- Guides a 6 mm air tube down past a robot's forearm, and takes the two M3 screws that clamp the forearm's end.
- Datum: the end face of the next joint, on the bar's centre line; x back along the bar, y sideways.
- Forearm bar: 30 mm wide. The screws come down through it at x = 10, y = ±7.5. The stay lies under it and must not touch the joint's face at x = 0.
- Tube: passes upright at x = 48, y = 56, in a rubber grommet for a 10 mm hole in 3 mm sheet.
- Hand: 50 mm wide, turns about an axis 47 mm beyond the datum, up to 127° toward the tube's side.
- Allow 5 N from the tube in any direction.
- One for each arm; the arms mirror each other. Four a year.

One flat piece does both jobs: a nut strip, 17.5 × 30 mm, with a finger out to the tube. It is laser-cut from 3 mm stainless 304, the thickness that the grommet wants, and gives each M3 screw six turns of thread.

The strip ends 0.5 mm short of the joint's face, so it can't hold the joint off its seat.

The finger runs straight from one screw to the eye. At 127° the hand's side lies almost parallel to it, about 13 mm away; the eye's 16 mm rim still clears by 9 mm. At 6 × 3 mm, with 5 N pushing up or down 52 mm from the strip, the finger bears 260 / 9 = 29 MPa. Fillets of 2 mm ease its corners at the strip and at the eye.

Nothing is countersunk and the threads go right through, so the same piece is turned over for the other arm.

The model, in CadQuery:

```python
"""Tube stay. The forearm's nut strip, with a finger that holds the air tube; it is turned over for the left arm. x = 0 is the joint's face, and x runs toward the joint: what the brief measures back along the bar is negative here. z = 0 is the underside on the right arm."""

import math
import cadquery as cq

BAR_W = 30
LUG_L = 18
LUG_SCREW_X = 10
LUG_SCREW_Y = 7.5
LUG_SCREW_D = 3
NUT_STRIP_T = 3
SET_BACK = 0.5  # the strip ends this far short of the joint's face
STAY_EYE, STAY_EYE_D, STAY_HOLE, STAY_W, STAY_ROOT = (-48, 56), 16, 10, 6, 2  # from the forearm's end, beside the folded hand
BOTH = (-1, 1)


def lug_screws(end):
    return [(end - LUG_SCREW_X, v * LUG_SCREW_Y) for v in BOTH]


root = (-LUG_SCREW_X, LUG_SCREW_Y)
dx, dy = root[0] - STAY_EYE[0], root[1] - STAY_EYE[1]
reach = math.hypot(dx, dy)

# the finger is drawn from the eye, with x toward its root
eye_plane = cq.Plane(origin=(*STAY_EYE, 0), xDir=(dx, dy, 0), normal=(0, 0, 1))
eye = cq.Workplane(eye_plane).circle(STAY_EYE_D / 2).extrude(NUT_STRIP_T)
finger = (
    cq.Workplane(eye_plane)
    .center(reach / 2, 0)
    .slot2D(reach + STAY_W, STAY_W)
    .extrude(NUT_STRIP_T)
)

stay = (
    cq.Workplane("XY")
    .box(LUG_L - SET_BACK, BAR_W, NUT_STRIP_T, centered=(False, True, False))
    .translate((-LUG_L, 0, 0))
    .union(finger)
    .union(eye)
    .edges("|Z")
    .filter(lambda e: e.Center().y > 0 and e.Center().x < root[0])
    .fillet(STAY_ROOT)
)

stay = (
    stay.copyWorkplane(cq.Workplane("XY", origin=(0, 0, NUT_STRIP_T)))
    .pushPoints([STAY_EYE])
    .hole(STAY_HOLE)
    .pushPoints(lug_screws(0))
    .hole(LUG_SCREW_D)
)

result = stay
```
